A braking resistor gives off 1,600 W inside a guard, and this part is the guard's top and sides. Two end plates carry it. Sizes in mm; x from mid-length, y from the centre line, z from the mounting surface.

- The plates' inner faces are at x ±254.5, their corner bends end at ±253, and their flanges reach in to ±246.
- Between the flanges it is 182 wide, with the top at z 118.5. Tabs leave a slot 2.25 wide inside each flange.
- M4 studs with a base 5.5 across stand on the plates' inner faces at y ±75, z 21. The cover must tie and earth the plates there.
- Two hot elements, 68.4 across, lie at y ±45, z 65.
- Air must enter low and leave at the top. No opening may pass a 12.5 ball; the mounting surface closes the underside.
- The wiring is done from below.
- It may reach 220 °C and must not grow into the plates' bends.
- 2,000 a year.

Air has to pass freely while a 12.5 mm ball stays out, so the cover is perforated galvanised steel, 1.2 mm thick, with 5 mm square holes at 7.5 mm pitch. That is 44 % open in the field. Cluster punches make the roughly 3,500 holes, and each long bend runs along a row of them.

It is one folded channel, open below for the wiring. Its lower edge stands 11 mm above the mounting surface, as an extra air inlet. Lips turned inward stiffen that edge.

The length is 503 mm, 1.5 mm short of the plates' bends at each end. Heating by 200 K adds 503 × 12 × 10⁻⁶ × 200 = 1.2 mm in all, which the gaps hold; the bolted plates must flex with it. Outside, 0.7 mm of play lets it slide under the flanges.

An ear at each end of both lips turns up against the plate. Its 6 mm hole clears the stud's 5.5 mm base.

The model, in CadQuery:

```python
"""Cover."""

from math import radians
import cadquery as cq

THICK = 1.5
CAGE_L, WIDTH, HEIGHT = 512, 185, 120
STUD_Y, STUD_Z, STUD_HOLE = 75, 21, 6  # weld studs inside the plates, which take the cover's ears
COVER_T, COVER_PLAY = 1.2, 0.7  # play inside the flanges
COVER_L = CAGE_L - 9  # 1.5 short of each plate's bends, as it grows by 1.2 when hot
COVER_Y, COVER_TOP = WIDTH / 2 - THICK - COVER_PLAY, HEIGHT - THICK - COVER_PLAY
COVER_LOW, COVER_R, COVER_K = 11, 1.5, 0.43
COVER_EAR = 14  # at both ends of each lip; the ears tie and earth the end plates
LIP_Y = STUD_Y - COVER_EAR / 2  # the lips stiffen the lower edges
MESH, PITCH, COLUMNS, TOP_ROWS, SIDE_ROWS = 5, 7.5, 66, 23, 13
SIDES = (-1, 1)
END_X = CAGE_L / 2


def mesh_panel(plane, origin, rows):
    return (
        cq.Workplane(plane, origin=origin)
        .rect(COVER_L, rows * PITCH)
        .rarray(PITCH, PITCH, COLUMNS, rows)
        .rect(MESH, MESH)
        .extrude(-COVER_T)
    )


def cover_ear():
    x, corner, top = END_X - THICK, COVER_R + COVER_T, STUD_Z + COVER_EAR / 2
    return (
        cq.Workplane("XZ")
        .moveTo(COVER_L / 2, COVER_LOW)
        .lineTo(x - corner, COVER_LOW)
        .tangentArcPoint((x, COVER_LOW + corner), relative=False)
        .lineTo(x, top)
        .lineTo(x - COVER_T, top)
        .lineTo(x - COVER_T, COVER_LOW + corner)
        .tangentArcPoint((x - corner, COVER_LOW + COVER_T), relative=False)
        .lineTo(COVER_L / 2, COVER_LOW + COVER_T)
        .close()
        .extrude(COVER_EAR / 2, both=True)
        .faces(">X")
        .workplane(origin=(0, 0, STUD_Z))
        .hole(STUD_HOLE)
    )


def make_cover():
    corner = COVER_R + COVER_T
    bend_end = COVER_Y - corner + radians(90) * (COVER_R + COVER_K * COVER_T)
    upper_y = (TOP_ROWS + 1) / 2 * PITCH  # the rows that wrap round the upper and the lower bends
    upper_z = COVER_TOP - corner + bend_end - upper_y
    lower_z = upper_z - (SIDE_ROWS + 1) * PITCH
    lower_y = bend_end + lower_z - COVER_LOW - corner
    side_z, ear = (upper_z + lower_z) / 2, cover_ear()

    bends = (
        cq.Workplane(origin=(0, 0, COVER_LOW))
        .box(COVER_L, 2 * COVER_Y, COVER_TOP - COVER_LOW, centered=(True, True, False))
        .edges("|X")
        .fillet(corner)
        .faces("<X or >X")
        .shell(-COVER_T)
        .cut(cq.Workplane(origin=(0, 0, COVER_LOW)).box(CAGE_L, 2 * LIP_Y, MESH))
        .cut(cq.Workplane(origin=(0, 0, side_z)).box(CAGE_L, WIDTH, SIDE_ROWS * PITCH))
        .cut(cq.Workplane(origin=(0, 0, COVER_TOP)).box(CAGE_L, TOP_ROWS * PITCH, MESH))
    )
    for y, z in [(upper_y, upper_z), (lower_y, lower_z)]:
        bends = bends.cut(
            cq.Workplane(origin=(0, 0, z))
            .rarray(PITCH, 2 * y, COLUMNS, 2)
            .box(MESH, MESH, MESH, combine=False)
        )
    for s in SIDES:
        placed = ear.translate((0, s * STUD_Y, 0))
        bends = bends.union(placed).union(placed.rotate((0, 0, 0), (0, 0, 1), 180))

    top = mesh_panel("XY", (0, 0, COVER_TOP), TOP_ROWS)
    side = mesh_panel("XZ", (0, -COVER_Y, side_z), SIDE_ROWS)
    panels = [top, side, side.rotate((0, 0, 0), (0, 0, 1), 180)]
    return cq.Workplane(obj=bends.val().fuse(*[panel.val() for panel in panels], glue=True))


result = make_cover()
```
